On our quadcopter the battery slides in under the power board, close to the live solder joints of the battery socket. If the pack swells or bounces, the joints could cut its soft skin. Design something that keeps the two apart.

Datum: the midpoint between the socket's two front joints, on the board's underside; y runs to the tail. The front joints are at (±3.6, 0) and two more at (±6.8, 6). All stand 0.9 mm proud and are up to about 3 mm across.

The pack is 34 mm wide and passes below the whole area. Its top is normally 4.5 mm under the board, and at least 2.5 mm of that must stay free for swelling. Frame walls stand at x = ±18.7. The piece stays on the board while packs slide past from the tail. It must insulate and keep its spring from −10 to 40 °C. One per craft, 12,000 a year.

Soft, insulating and flat: that's a piece of rubber sheet. EPDM keeps its spring in the cold, and a steel-rule die cuts outline and holes in one stroke.

Thickness is the main choice. At 1.5 mm the pad stands 0.6 mm above the joints, so the pack meets rubber first, and 3 mm stay free for swelling.

The joints sit in four holes of 4.6 mm, which leave room for uneven solder. The narrowest web between two holes is 6.8 − 4.6 = 2.2 mm, enough to cut and handle without tearing.

The pad is 34 mm wide, like the pack, and clears the frame's walls by 1.7 mm a side. It's 18 mm long, so there's at least 3.5 mm of rubber beyond the holes at either end and a broad face to stick to the board. Corners are rounded to 3 mm, so a sliding pack finds no point to lift.

The part in CadQuery (millimetres):

```python
"""Battery pad. The top face, z = 1.5, sticks to the board's underside; the brief's datum lies at (0, 44.15, 1.5), and y runs to the tail."""

import cadquery as cq

SIDES = (1, -1)
XT60_Y = 61
XT60_PIN = (3.6, XT60_Y - 16.85)
MAT_X = 17
XT60_TAB = (6.8, XT60_Y - 10.85)
PAD_T = 1.5
PAD_Y = (38, 56)
PAD_HOLE = 4.6


def pairs(*spots):
    return [(side * x, y) for x, y in spots for side in SIDES]


holes = (
    cq.Workplane("XY")
    .pushPoints(pairs(XT60_PIN, XT60_TAB))
    .circle(PAD_HOLE / 2)
    .extrude(PAD_T)
)

# Keeps the pack off the socket's live solder joints
pad = (
    cq.Workplane("XY")
    .moveTo(0, sum(PAD_Y) / 2)
    .rect(2 * MAT_X, PAD_Y[1] - PAD_Y[0])
    .extrude(PAD_T)
    .edges("|Z")
    .fillet(3)
    .cut(holes)
)

result = pad
```
